An unplugged drone arm slides into this socket, 300 a year, which sits in a 25.03 mm bore. From its inner end, 127 mm from the hub's centre, the bore holds it over 10 mm at each end of the first 38 mm and is open between, an M4 screw locks it from below at 5 mm, and a rubber grommet grips its 25 mm outside near 51 mm. The arm's 19.95 mm plug enters from the mouth at 100 mm down to 42 mm, its 28 mm flange stops on the mouth, an O-ring 19 × 1.5 seals it there, and its three 3.1 mm grooves, at 90°, -90° and 135° from the top, run on 3 mm pins at 63 mm. An M30 × 1.5 sleeve takes the last 16 mm, a connector 20 mm wide stops at 40 mm with a 17 mm body and a 3 mm rib behind it, on the side of the -90° pin, reaching 9.3 mm from the axis, and the rotor lifts 120 N, 500 mm from the hub's centre.

The worst section lies just inside the plug's nose, where the socket carries the bending alone: 120 N × 331 mm = 40 N m. With 25 mm outside and 20 inside that makes 44 MPa. I use 7075, because the same piece has a fine thread that is used often and pressed pins in a 2.5 mm wall.

It is turned from bar. The bore is 20 mm from the mouth to 40 mm, where it steps to 17 and gives the connector its shoulder. A keyway 3 mm wide, broached through the narrow part, takes the rib.

The mouth is opened to 22.35 mm over 2.2 mm, which squeezes the 1.5 mm O-ring between socket and plug. Outside, the M30 thread starts where the 25 mm body ends, at 83 mm.

The three pin holes are 2.97 mm, a press fit for grooved pins. They are drilled in a jig, since their angles decide which arm will enter. They lie outside the grommet, and a grooved pin doesn't seal: rain would creep in past it, behind the O-ring, and along the plug's grooves to the contacts. So each pin is pressed in with neutral-cure silicone round its shank and under its head. The bore and the pins' inner ends are wiped clean before it sets, since the plug's grooves pass the pins with only 0.05 mm on each side. The M4 thread for the lock is at 5 mm.

The model, in FreeCAD:

```python
"""Arm socket C. x runs outward along the arm, with the socket's inner end at x = 100; z is up, and the keys' angles turn from the top towards -y."""

import FreeCAD as App
import Part
from FreeCAD import Vector

TUBE_D = 25
BREAK = 0.5  # lead-in chamfers
SIDE_SEAT_END = 183
BULKHEAD = 10
SOCKET_START, SOCKET_MOUTH, SOCKET_BORE, SOCKET_BORE_END, SOCKET_WAY = 100, 200, 20, 140, 17
SLEEVE_THREAD = 30
LOCK_X = SOCKET_START + BULKHEAD / 2
KEY_X = 163
KEY_HOLE = 2.97
SIDE_KEYS = (90, -90)  # about the arm, from the top
CODE_KEY = {"A": 15, "B": -15, "C": 135, "D": -135}  # a third key tells the standing and hanging side arm, and the standing and hanging corner arms, apart
GLAND_D, GLAND_L = 22.35, 2.2  # in the socket's mouth, for an O-ring 19 x 1.5
KEYWAY_W = 3
KEYWAY_TOP = 9.5


def turned(profile):
    """The solid of revolution through (radius, station) points, about X."""
    points = [Vector(x, 0, r) for r, x in profile]
    face = Part.Face(Part.makePolygon(points + points[:1]))
    return face.revolve(Vector(0, 0, 0), Vector(1, 0, 0), 360)


def keys(kind):
    return [*SIDE_KEYS, CODE_KEY[kind]]


def make_arm_socket(kind):
    """A wrong or misturned arm stops on the keys 22 mm out, before the sleeve's thread or a contact can take."""
    tube, thread, bore, way, gland = TUBE_D / 2, SLEEVE_THREAD / 2, SOCKET_BORE / 2, SOCKET_WAY / 2, GLAND_D / 2
    body = turned([(way, SOCKET_START), (tube - BREAK, SOCKET_START), (tube, SOCKET_START + BREAK), (tube, SIDE_SEAT_END),
                   (thread - 1, SIDE_SEAT_END), (thread, SIDE_SEAT_END + 1), (thread, SOCKET_MOUTH - 1), (thread - 1, SOCKET_MOUTH),
                   (gland + BREAK, SOCKET_MOUTH), (gland, SOCKET_MOUTH - BREAK), (gland, SOCKET_MOUTH - GLAND_L), (bore + BREAK, SOCKET_MOUTH - GLAND_L),
                   (bore, SOCKET_MOUTH - GLAND_L - BREAK), (bore, SOCKET_BORE_END), (way, SOCKET_BORE_END)])
    body = body.cut(Part.makeBox(SOCKET_BORE_END - SOCKET_START, KEYWAY_TOP, KEYWAY_W, Vector(SOCKET_START, 0, -KEYWAY_W / 2)))
    for angle in keys(kind):  # the pins are pressed in with silicone, against the rain
        outward = App.Rotation(Vector(1, 0, 0), angle).multVec(Vector(0, 0, 1))
        body = body.cut(Part.makeCylinder(KEY_HOLE / 2, TUBE_D, Vector(KEY_X, 0, 0), outward))
    return body.cut(Part.makeCylinder(4 / 2, TUBE_D, Vector(LOCK_X, 0, 0), Vector(0, 0, -1)))


result = make_arm_socket("C")
Part.show(result)
```
